- Closes the back of a camera's tilt motor barrel and covers the seam to the post under it. 150 a year, one per robot.
- Datum: the motor's axis on the flat rear face that barrel and post share.
- Barrel: 44 wide, up to z = 22, its upper corners cut by 13. It has an open bore of 29.
- Post: 44 wide, from z = -20 down to -94. Its upright edges are chamfered by 1.5, which leaves a flat rear face 41 wide.
- Screws: M2.5 x 30 at (±12; -16) and (0; 18), which run through a 19 mm housing section and need about 9 mm of thread beyond it. One M2.5 x 8 at (0; -86) in the post.
- It comes off when the motor's leads are repaired.
- Rain, dust and branches; no working load. The cover is bedded in flange sealant, which is renewed whenever it comes off.

The rear face is flat from top to bottom, so the cover is a flat sheet cut by laser. I use 6061 aluminium: it stays flat between screws that stand up to 71 mm apart, and branches don't break it.

A lid for the bore alone would leave the seam at z = -20 open to the rear. This one runs on to the foot of the post, 116 mm in all, and covers that seam. Its outline is the barrel's and the post's own, with both upper corners cut by 13 mm, so nothing stands out past their sides. Along the post its edges overhang the chamfers by 1.5 mm.

At 2 mm thick, with 19 mm of housing behind it, a 30 mm screw keeps 9 mm for its thread. The fourth screw holds the lower end. All four pass through 2.9 mm holes, which forgive the tolerances of the pieces behind.

The part in CadQuery (millimetres):

```python
"""Barrel cap, drawn flat: y is the brief's z plus 152, so the motor's axis lies at (0, 152). The face at z = 0 lies on the barrel."""

import cadquery as cq

CLEAR = {2: 2.4, 2.5: 2.9, 3: 3.4, 4: 4.5, 5: 5.5, 6: 6.6, 8: 9}
MAST_X = 22
MAST_Z = (58, 132)
TILT_Z = 152
BARREL_TOP = 174
CAP_FOOT_SCREW = (0, 66)
CAP_SCREWS = [(-12, TILT_Z - 16), (12, TILT_Z - 16), (0, TILT_Z + 18)]


def barrel_outline(foot=MAST_Z[1]):
    edge = [(MAST_X, foot), (MAST_X, BARREL_TOP - 13), (MAST_X - 13, BARREL_TOP)]
    return edge + [(-x, z) for x, z in edge[::-1]]


cap = (
    cq.Workplane("XY")
    .polyline(barrel_outline(MAST_Z[0]))
    .close()
    .extrude(2)
    .pushPoints(CAP_SCREWS + [CAP_FOOT_SCREW])
    .circle(CLEAR[2.5] / 2)
    .cutBlind(2)
)

result = cap
```
